If a robot's shoulder joint overruns, a lug on the arm hits one of two crush buffers, and this block holds both of them. It sits on a flat iron face square to the joint's axis. Angles count from the block's middle line, about that axis. On a radius of 209 mm the face has M12 threads at ±7.5°, ±22.5° and ±37.5°, and holes for hardened 12 mm dowels at ±15° and ±45°. The buffers are 32 mm across and 80 mm long, with an M6 stud 9 mm long. Their middles lie at ±65.5° on a radius of 211 mm, 17.5 mm above the face, and they point along the tangent. Each pushes with 150 kN while it folds. A reducer of 190 mm radius stands inside the block, and the arm turns 50 mm above the face. One per robot, 1,500 a year.

The thrust runs along the tangent, so the block is a piece of a ring, cut from 35 mm S235 plate. Its section is simple and needs no tooling.

The ring runs from 195 to 231 mm radius. That clears the reducer by 5 mm and backs the whole end of a 32 mm buffer. Each end is cut square to its buffer, 40 mm short of the buffer's middle, and has an M6 thread for the stud. At 35 mm the block leaves 15 mm below the turning arm.

Dowels carry the shear, not the screws. They don't share it evenly, as the thrust passes 139 mm from the middle of the four. Each takes a quarter of it, 37.5 kN, and the moment of 150 kN x 0.139 m = 21 kN m adds 59 kN on each outer dowel. On the one next to the struck buffer the two add up, as vectors, to 93 kN. That is 820 MPa of shear, before the screws' friction helps. A hardened dowel shears at about 1,000 MPa and holds; a soft one would not. Their holes go right through and are reamed together with the casting, so that all four bear.

Six M12 screws hold the block down. Their counterbores are 15 mm deep, which hides the 12 mm heads and leaves 20 mm under them.

CAD program (build123d, mm):

```python
"""Stop block."""

import math
from collections import namedtuple
from build123d import *

TRAVEL = {"J1": (-180, 180), "J2": (-45, 140), "J3": (-80, 135), "J4": (-360, 360), "J5": (-125, 125), "J6": (-360, 360)}
REAMING_STOCK = 0.1
PITCH = {3: 0.5, 4: 0.7, 5: 0.8, 6: 1, 8: 1.25, 10: 1.5, 12: 1.75, 16: 2, 20: 2.5}
CLEAR = {3: 3.2, 4: 4.5, 5: 5.5, 6: 6.6, 8: 9, 10: 11, 12: 13.5, 16: 17.5, 20: 24}
WAYS = {"+X": (1, 0, 0), "-X": (-1, 0, 0), "+Y": (0, 1, 0), "-Y": (0, -1, 0), "+Z": (0, 0, 1), "-Z": (0, 0, -1)}
Holes = namedtuple("Holes", "name way level spots d depth kind pitch turn", defaults=("through", None, 0))
CENTRE = (0, 0)


def polar(radius, angle, about=CENTRE):
    return (about[0] + radius * math.cos(math.radians(angle)), about[1] + radius * math.sin(math.radians(angle)))


def ring(radius, angles, about=CENTRE):
    return tuple(polar(radius, angle, about) for angle in angles)


Buffer = namedtuple("Buffer", "d length kilonewtons stroke")
J2_BUFFER = Buffer(32, 80, 150, 40)
BUFFER_STUD, BUFFER_STUD_L = 6, 9
OVERRUN = 1  # degrees beyond the travel
Stop = namedtuple("Stop", "joint r lug_angle lug_spread screws dowels buffer")
J2_STOP = Stop("J2", 209, 90, 21, (-37.5, -22.5, -7.5, 7.5, 22.5, 37.5), (-45, -15, 15, 45), J2_BUFFER)
BLOCK_T = 35
BLOCK_GRIP = 20
BLOCK_INSIDE = 14
BLOCK_OUTSIDE = 22
BUFFER_OUT = 2
STOP_DOWEL_D = 12


def block_spread(stop):
    """From the middle of the block to the middle of a buffer."""
    low, high = TRAVEL[stop.joint]
    return 180 - (high - low) / 2 - OVERRUN - stop.lug_spread


def block_holes(stop):
    screws = ring(stop.r, stop.screws)
    return (Holes("counterbores", "+Z", BLOCK_T, screws, 20, BLOCK_T - BLOCK_GRIP, "flat"), Holes("screws", "+Z", BLOCK_GRIP, screws, CLEAR[12], BLOCK_GRIP),
            Holes("dowels", "+Z", BLOCK_T, ring(stop.r, stop.dowels), STOP_DOWEL_D, BLOCK_T, "reamed"),
            *(Holes("buffer", way, -side * stop.buffer.length / 2, ((stop.r + BUFFER_OUT, BLOCK_T / 2),), BUFFER_STUD, BUFFER_STUD_L + 2, "tapped",
                    turn=side * block_spread(stop)) for way, side in (("+Y", 1), ("-Y", -1))))


def point(way, level, spot):
    """The point at that level along the axis, with spot as its other two coordinates."""
    u, v = spot[:2]
    return Vector(*{"X": (level, u, v), "Y": (u, level, v), "Z": (u, v, level)}[way[-1]])


def face_at(way, level=0, spot=CENTRE):
    return Plane(point(way, level, spot), x_dir=(0, 1, 0) if way[-1] == "X" else (1, 0, 0), z_dir=WAYS[way])


def on(way, level=0, spot=CENTRE):
    return face_at(way, level, spot).location


def profile(outline):
    """A sketch through the corners (u, v) or (u, v, radius)."""
    area = sum(a[0] * b[1] - a[1] * b[0] for a, b in zip(outline, (*outline[1:], outline[0])))
    with BuildSketch() as sketch:
        Polygon(*[corner[:2] for corner in (outline if area > 0 else outline[::-1])], align=None)
        for u, v, *radius in outline:
            if radius and radius[0]:
                fillet(sketch.vertices().sort_by_distance((u, v, 0))[0], radius[0])
    return sketch.sketch


def barrel(axis, outline, spot=CENTRE):
    """An outline of (radius, level) corners revolved about an axis through the spot."""
    with BuildPart() as part:
        revolve(Plane.XZ * profile(outline), Axis.Z)
    return part.part.moved(on("+" + axis, 0, spot))


def tap_drill(d, pitch=None):
    return round(d - (pitch or PITCH[d]) + 0.01, 1)


def drill_point(d):
    return d / 2 / math.tan(math.radians(59))


def drilled(*patterns):
    """What drills, taps and reamers take out."""
    cuts = []
    for holes in patterns:
        r, depth = holes.d / 2, holes.depth
        if holes.kind == "tapped":
            core, deep = tap_drill(holes.d, holes.pitch), depth + 3 * (holes.pitch or PITCH[holes.d])
            end = ((r, -depth), (core / 2, -depth), (core / 2, -deep), (0, -deep - drill_point(core)))
        elif holes.kind == "reamed blind":
            end = ((r, -depth), (r - REAMING_STOCK, -depth), (r - REAMING_STOCK, -depth - 1), (0, -depth - 1 - drill_point(holes.d - 2 * REAMING_STOCK)))
        elif holes.kind == "blind":
            end = ((r, -depth), (0, -depth - drill_point(holes.d)))
        else:
            depth += holes.kind != "flat"
            end = ((r, -depth), (0, -depth))
        tool = barrel("Z", ((0, 1), (r, 1), *end))
        cuts += [tool.moved(Rot(0, 0, holes.turn) * on(holes.way, holes.level, spot)) for spot in holes.spots]
    return cuts


def block_outline(stop):
    """Part of a ring about the joint's axis, its ends square to the buffers."""
    spread, reach = block_spread(stop), 2 * stop.r
    apex = (stop.buffer.length / 2 / math.sin(math.radians(spread)), 0)
    with BuildSketch() as sketch:
        Circle(stop.r + BLOCK_OUTSIDE)
        Circle(stop.r - BLOCK_INSIDE, mode=Mode.SUBTRACT)
        add(profile((apex, *ring(reach, (-spread, 0, spread), apex))), mode=Mode.INTERSECT)
    return sketch.sketch


stop = J2_STOP

with BuildPart() as part:
    extrude(block_outline(stop), BLOCK_T)
    add(drilled(*block_holes(stop)), mode=Mode.SUBTRACT)

result = part.part
```
